The thin plastic front cover of a vehicle is screwed along its top and once at its foot. Low down, at two points, it should just push home and not rattle, with nothing visible outside. Design the piece that sits there.

Take the steel plate's front face as zero, on the centre of its hole. The hole holds a rubber grommet with a 10 mm bore, which stands 2 mm proud of the plate on both sides; the plate is 4.8 mm thick. The cover's inner face crosses this axis 32.5 mm in front of the plate and leans about 6 degrees from parallel. On the left and the right it leans in different directions by the same amount. The cover is fitted and removed straight along the axis, and can't be drilled here.

Side load is 100 N when someone leans on the cover. Indoors, 40 pieces a year.

With no holes allowed in the cover, the piece has to be bonded on, and it must turn a leaning surface into a straight peg.

The bonding pad is 31.75 mm across, and its face is cut at the cover's 6 degrees, with 0.15 mm left for glue. It offers about 790 mm², so 100 N shears the bond at only 0.13 MPa. The grommet takes that load 35 mm from the glue, though, and 3,500 N mm on the pad's section modulus of 3,140 mm³ pulls at its edge with 1.1 MPa. That decides the glue: a toughened two-part adhesive on roughened, degreased faces, which bears several times as much. Left and right lean by the same amount, so one piece serves both sides when turned about its axis.

A 45 degree cone narrows the pad to a 22 mm shoulder, which stops 2.5 mm before the plate, just clear of the grommet. From there a 10 mm peg fills the bore and runs 10 mm past the plate's face, beyond the grommet's far lip. A further 5 mm tapers to 6 mm across, so the peg finds the hole unseen.

Forty a year can't pay for a mould with a slanted face. Printed PA12 needs none, and it is tough enough for repeated removal.

The part in FreeCAD (millimetres):

```python
"""Front peg."""

import FreeCAD as App
import Part
from FreeCAD import Vector

PEG_D = 10
PAD_D = 31.75
LENGTH = 32.471  # from the plate's front face to the glue, on the peg's axis
SLOPE = 0.10532  # rise of the bonded face per mm along x, where the peg meets the cover


def peg(length, slope):
    """A pad that is bonded inside a cover, with a peg along +z that enters a grommet. The plate's front face is z = 0 on the piece."""
    taper = (PAD_D - 22) / 2
    bottom = -length - 10
    shoulder = -2.5 - taper
    pad = Part.makeCylinder(PAD_D / 2, shoulder - bottom, Vector(0, 0, bottom))
    neck = Part.makeCone(PAD_D / 2, 11, taper, Vector(0, 0, shoulder))
    pin = Part.makeCylinder(PEG_D / 2, 12.5, Vector(0, 0, -2.5))
    tip = Part.makeCone(PEG_D / 2, PEG_D / 2 - 2, 5, Vector(0, 0, 10))
    body = pad.multiFuse([neck, pin, tip]).removeSplitter()

    # the pad's end follows the inside of the cover
    r = PAD_D
    outline = Part.makePolygon([
        Vector(-r, -r, -length - r * slope),
        Vector(r, -r, -length + r * slope),
        Vector(r, -r, bottom - 10),
        Vector(-r, -r, bottom - 10),
        Vector(-r, -r, -length - r * slope),
    ])
    waste = Part.Face(outline).extrude(Vector(0, 2 * r, 0))
    return body.cut(waste)


result = peg(LENGTH, SLOPE)
Part.show(result)
```
